- Carries one guide roller of a lifting carriage and sets how hard its tyres press on the mast.
- The welded supports are not exact: the roller must be movable toward or away from the mast by at least 0.8 mm, from outside, and then locked.
- Datum: the roller's middle. Two steel supports, 4.8 mm thick, have their inner faces at 55 mm on either side. One has a 16 mm hole, the other a 10.2 mm hole on the same line.
- The roller runs on two 12 x 32 x 10 mm ball bearings, with outer faces at 44 mm. A loose tube between their inner rings and an 11 mm spacer toward the smaller hole complete the stack.
- Roller load: 0.75 kN in work, several times that for an instant in an overrun.
- 1,600 a year.

I make the setting part of the axle itself: the bearings' seat is turned 1 mm off the axis of its two ends, so turning the axle moves the roller by up to 1 mm either way. More throw isn't possible with an M10 end, since the thread would stand out beyond the 11.98 mm seat and stop the bearings.

The diameters fall from 15.875 to 11.98 to M10, so it goes in from the side of the large hole. Its shoulder meets the first bearing at 44 mm. The nut draws the stack against the far support, while the thick end floats in its 16 mm hole, so the supports' spacing doesn't matter. The seat ends 2 mm inside the spacer, so the nut clamps the stack and not the axle's step. A 5 mm cross hole outside the support takes a tommy bar.

In work each support bends the seat with 375 N x 18.4 mm = 6.9 N m, or 41 MPa. That is about an eighth of C45's yield; the rest is reserve for clamping and an overrun.

The part in FreeCAD (millimetres):

```python
"""Roller axle."""

import FreeCAD as App
import Part
from FreeCAD import Vector

ANGLE_AT = 55
BEARING_W = 10
BEARING_AT = 34
AXLE_D = 15.875
AXLE_FIT = 11.98
AXLE_THROW = 1
AXLE_END = 75
AXLE_TOMMY = 5
Y = Vector(0, 1, 0)


AXLE_SEAT = (2 - ANGLE_AT, BEARING_AT + BEARING_W)


def make_roller_axle():
    """The bearings' seat is eccentric: turned by a tommy bar, it sets the roller on the mast. The nut draws bearings and spacers against one support, and the thick end floats in the other. The origin is on the axis of the two ends, so the roller's middle is at x = 1."""
    # the threaded end, from its tip
    tip = Part.makeCone(3.5, 5, 1.5, Vector(0, 0, -AXLE_END))
    thread = Part.makeCylinder(5, AXLE_SEAT[0] + AXLE_END - 1.5, Vector(0, 0, 1.5 - AXLE_END))

    seat = Part.makeCylinder(AXLE_FIT / 2, AXLE_SEAT[1] - AXLE_SEAT[0], Vector(AXLE_THROW, 0, AXLE_SEAT[0]))

    # the thick end, with its chamfer
    thick = Part.makeCylinder(AXLE_D / 2, AXLE_END - 1 - AXLE_SEAT[1], Vector(0, 0, AXLE_SEAT[1]))
    chamfer = Part.makeCone(AXLE_D / 2, AXLE_D / 2 - 1, 1, Vector(0, 0, AXLE_END - 1))

    axle = tip.multiFuse([thread, seat, thick, chamfer]).removeSplitter()

    # the tommy bar's hole
    hole = Part.makeCylinder(AXLE_TOMMY / 2, 2 * AXLE_D, Vector(0, -AXLE_D, AXLE_END - 7), Y)
    return axle.cut(hole)


result = make_roller_axle()
Part.show(result)
```
